Design the roof of a 220 mm racing quadcopter, which carries a battery under two 20 mm straps and an action camera, 25 N in all in a pull-out. From the craft's centre, nose toward -y, it is screwed down with M3 to posts at (±22.25, ±22.0), (±13.5, -51.5) and (0, 69.3); optional camera side plates hook into 2 × 6 mm slots at (±16, -23) and (±16, -36). Propellers of 63.5 mm radius turn at about its height round (±78.9, ±76.7), and a camera pivoting at y = -35, 14 mm below its underside, with a 16.5 mm wide lens reaching 24 mm ahead, must tilt at least 25° up; 500 plates are needed a year.

Two things shape the outline: the propellers beside it and the lens below it. The sides taper toward nose and tail, and the nearest edge, by the tail, stays 2.3 mm outside the propeller circle. A vee notch in the nose lets the lens rise through the plate to 32°. A straight edge would stop it at under 20°.

The plate is 2 mm carbon-epoxy, drilled and routed. Four slots, 23 × 2.5 mm, pass the two straps. Eight windows take out weight and leave a central spine 8 mm wide.

The worst bending is between the tail post and the rear pair, 47 mm apart. With all 25 N in the middle, 296 N mm acts on about 15 mm of remaining width, which gives 30 MPa. The weak detail is the strip outside each rear strap slot, about 1 mm at its narrowest. The straps pull on the inner edges, so it carries little, but a crash can chip it.

CAD program (FreeCAD, mm):

```python
"""Top plate."""

import math
import FreeCAD as App
import Part
from FreeCAD import Vector

M3_CLEAR = 3.2
LEAD_IN = 0.3
ARM_ANGLE = 44  # from the cross axis; each arm is centred on its stack bolt, so that one piece fits all four corners
ARM_WAYS = [-ARM_ANGLE, ARM_ANGLE, 180 - ARM_ANGLE, 180 + ARM_ANGLE]
BOLT_RADIUS = 31.3  # outer arm bolts, which carry the short standoffs
STACK = 30.5  # flight controller pattern, M3 on a 30.5 mm square; its bolts are the inner arm bolts
STACK_RADIUS = STACK / math.sqrt(2)
NOSE_X, NOSE_Y, TAIL_Y = 13.5, -51.5, 69.3
TOP_T = 2
TAIL, REAR_LOBE, FRONT_LOBE = (0, 74.5, 4), (27.5, 23, 4), (27.5, -23, 4)
TOP_OUTLINE = [TAIL, (16, 58.5, 10), (21, 27.5, 2), REAR_LOBE, (20.5, 0, 8), FRONT_LOBE,
               (21, -27.5, 2), (16.5, -53.5, 3), (12.5, -55.5, 3), (0, -40.8, 5)]
REAR_WINDOWS = [[(4, 61.5, 2), (12, 54.5, 3), (12, 45.5, 3), (4, 39, 2)],
                [(4, 32, 3), (12, 39, 2), (12, 27, 3), (4, 20.5, 2)]]
FRONT_WINDOWS = [[(4, 6.5, 2), (12, 1, 3), (12, -11, 2), (4, -5.5, 3)],
                 [(4, -12, 2), (12, -18.5, 3), (12, -28, 3), (4, -34, 2)]]
STRAP_X, STRAP_YS, STRAP_L, STRAP_W = 15.2, (9, 39), 23, 2.5  # for 20 mm battery straps
TAB_X, TAB_YS, TAB_L, TAB_W, TAB_R = 16, (-23, -36), 6, 2, 0.8  # for optional camera cheeks


def polar(radius, angle):
    return radius * math.cos(math.radians(angle)), radius * math.sin(math.radians(angle))


STACK_BOLTS = [tuple(math.copysign(STACK / 2, v) for v in polar(1, way)) for way in ARM_WAYS]
OUTER_BOLTS = []
for (x, y), way in zip(STACK_BOLTS, ARM_WAYS):
    dx, dy = polar(BOLT_RADIUS - STACK_RADIUS, way)
    OUTER_BOLTS.append((x + dx, y + dy))
END_POSTS = [(-NOSE_X, NOSE_Y), (NOSE_X, NOSE_Y), (0, TAIL_Y)]


def rounded(corners):
    """A polygon whose corners (x, y, radius) are each rounded."""
    points = [Vector(x, y, 0) for x, y, _ in corners]
    arcs = []
    for i, (_, _, radius) in enumerate(corners):
        corner = points[i]
        back = (points[i - 1] - corner).normalize()
        ahead = (points[(i + 1) % len(points)] - corner).normalize()
        half = back.getAngle(ahead) / 2
        setback = radius / math.tan(half)
        middle = (back + ahead).normalize() * (radius / math.sin(half) - radius)
        arcs.append((corner + back * setback, corner + middle, corner + ahead * setback))
    edges = []
    for i, arc in enumerate(arcs):
        edges.append(Part.Arc(*arc).toShape())
        edges.append(Part.LineSegment(arc[2], arcs[(i + 1) % len(arcs)][0]).toShape())
    return Part.Face(Part.Wire(edges))


def slot(x, y, length, width):
    """A round-ended slot along Y, centred on (x, y)."""
    r, s = width / 2, (length - width) / 2
    a, b = Vector(x + r, y - s, 0), Vector(x + r, y + s, 0)
    c, d = Vector(x - r, y + s, 0), Vector(x - r, y - s, 0)
    return Part.Face(Part.Wire([
        Part.LineSegment(a, b).toShape(),
        Part.Arc(b, Vector(x, y + s + r, 0), c).toShape(),
        Part.LineSegment(c, d).toShape(),
        Part.Arc(d, Vector(x, y - s - r, 0), a).toShape(),
    ]))


def flip_x(corners):
    return [(-x, y, r) for x, y, r in reversed(corners)]


def both_halves(half):
    return half + flip_x(half[1:-1])


def screw_holes(places, diameter, top):
    """Clearance holes with a lead-in on the face that the screws enter."""
    holes = []
    for x, y in places:
        holes.append(Part.makeCylinder(diameter / 2, top - LEAD_IN, Vector(x, y, 0)))
        holes.append(Part.makeCone(diameter / 2, diameter / 2 + LEAD_IN, LEAD_IN, Vector(x, y, top - LEAD_IN)))
    return holes


up = Vector(0, 0, TOP_T)
plate = rounded(both_halves(TOP_OUTLINE)).extrude(up)

openings = []
for corners in REAR_WINDOWS + FRONT_WINDOWS:
    openings += [rounded(corners), rounded(flip_x(corners))]
for side in (-1, 1):
    for y in STRAP_YS:
        openings.append(slot(side * STRAP_X, y, STRAP_L, STRAP_W))
    for y in TAB_YS:
        x = side * TAB_X
        openings.append(rounded([(x - TAB_W / 2, y - TAB_L / 2, TAB_R), (x + TAB_W / 2, y - TAB_L / 2, TAB_R),
                                 (x + TAB_W / 2, y + TAB_L / 2, TAB_R), (x - TAB_W / 2, y + TAB_L / 2, TAB_R)]))
plate = plate.cut([face.extrude(up) for face in openings])
plate = plate.cut(screw_holes(OUTER_BOLTS + END_POSTS, M3_CLEAR, TOP_T))

result = plate
Part.show(result)
```
